The electronics of a robot joint sit under a plastic cap. The joint between cap and metal housing has to keep dust out.

- The housing's section is an oblong with round ends: 170 mm wide and 204 mm long, with a 5 mm wall. Its rim is cut at 15° to the square section, sloping along the length.
- The cap follows the same outline with a 3 mm wall. Three screws pull it onto fixed posts, which stop it 2 mm from the housing's rim.
- The cap is removed for service and the seal should stay behind.
- Nothing may show outside the joint's outline.
- Indoors, 5 to 40 °C.
- 450 a year, three to each robot.

Posts set the gap at 2 mm whatever the screws' torque, so the seal only has to be thicker than that and soft. It is closed-cell foam, 3 mm thick, squeezed by a third. A hard rubber would push the thin cap out of shape between its three screws.

A slanting cut lengthens the outline. The flat ring's round ends are therefore half ellipses, stretched by 1/cos 15° = 1.035 along the slope. The ring measures 169.4 × about 210.6 mm. A ring cut to the square section would be about 7 mm too short.

Its outer edge lies 0.3 mm inside the housing's outline, so it doesn't show. The inner edge lies 0.5 mm inside the wall's inner face, so the whole width of the rim is used and the 3 mm cap wall lands on foam.

It is laser-cut from sheet as one ring and glued to the housing.

The model, in build123d:

```python
"""Large gasket."""

import math
from types import SimpleNamespace as Sizes
from build123d import *

HOSE_D = 6
BUS_D = 4
FEED_D = 7
LARGE_LINES = {"air": (HOSE_D, 0, 0), "through": (FEED_D, 9, 90), "power": (FEED_D, 9, 180), "bus": (BUS_D, 9, 270)}
GASKET_T = 3
BOARD_T = 1.6
PILLAR = 8
LARGE_FIT = Sizes(d=120, depth=19, bore=100, screw=6, count=16, row=11, pin=(4, 10), pin_pcd=128)


def joint_sizes(**given):
    """A joint's sizes, z from the housing's mouth toward the cap, x along its branch; adds the heights that follow from the stack."""
    j = Sizes(**given)
    j.out_z, j.seat, j.input_z, j.hub_z = j.front - 2.5, j.flange_z + j.can_t, j.gear_z + 3, j.stack_z + 2
    j.can_z = j.wall_z + j.bearing[1] + 2
    j.brake_z = j.can_z + j.brake_t
    j.shaft_z, j.bell_z = j.brake_z + 7, j.brake_z + 8
    j.top_z = j.bell_z + j.tube_bearing[1] + 2
    j.tube_z, j.board_z = j.top_z + 6, j.top_z + PILLAR
    j.post_z = j.board_z + BOARD_T + j.post
    j.can_bore = j.stator - 2 * j.rim
    j.window_r = j.can_bore / 2 - j.window[1]
    return j


LARGE_REAR = dict(name_rear="Large", front=7, screw_z=13.5, gear_pin=(6, 16), input_d=64, hub_pcd=54, shaft=40, bore=34, bearing=(52, 7), tube_seal=(42, 4),
                  brake_d=100, brake_t=18, brake_hub=50, brake_pcd=88, brake_screw=(4, 35), ring=(60, 48), tube=30, track=32, tube_bore=27, tube_bearing=(37, 4), out_bore=44,
                  bell=108, skirt=78, lead_way=14, window=(24, 10), post_pcd=98, board_hole=30, socket_r=43, lines=LARGE_LINES)
SHORT_STACK = dict(back=23.5, can_t=5, gear_z=55, stack_z=90, wall_z=98, hub_screw=(4, 40), core=3.5, name_tube="Large")
LARGE_SKIN = dict(name_skin="Large", d=170, bulge=34, length=194, wall=5, mouth_r=3, cap=46, slant=15, cap_r=12, cap_wall=3, branch_z=75, branch_d=140, branch_x=105, fit=LARGE_FIT,
                  flange=160, pcd=146, out_d=108, out_pcd=82, out_count=12, out_screw=(8, 25), washer=(16, 1.6), out_pin=(8, 16, 7), out_pin_pcd=96, floor=12, hub=140, gap_r=74)
LARGE = joint_sizes(name="Large", screw=(6, 25), body=124, can=130, spline=102, race=112, roller=5, stator=115, stack=25, gap_d=87, rotor=72, winding=6.5, rim=1.7, post=35, ratio=160, sweep=40,
                    flange_z=20, land=42, **SHORT_STACK, **LARGE_SKIN, **LARGE_REAR)
j = LARGE

stretch = 1 / math.cos(math.radians(j.slant))
with BuildPart() as ring:
    with BuildSketch():
        for r, mode in ((j.d / 2 - 0.3, Mode.ADD), (j.d / 2 - j.wall - 0.5, Mode.SUBTRACT)):
            if j.bulge:
                with Locations((0, 0), (-j.bulge * stretch, 0)):
                    Ellipse(r * stretch, r, mode=mode)
                Rectangle(j.bulge * stretch, 2 * r, align=(Align.MAX, Align.CENTER), mode=mode)
            else:
                Circle(r, mode=mode)
    extrude(amount=GASKET_T)

result = ring.part
```
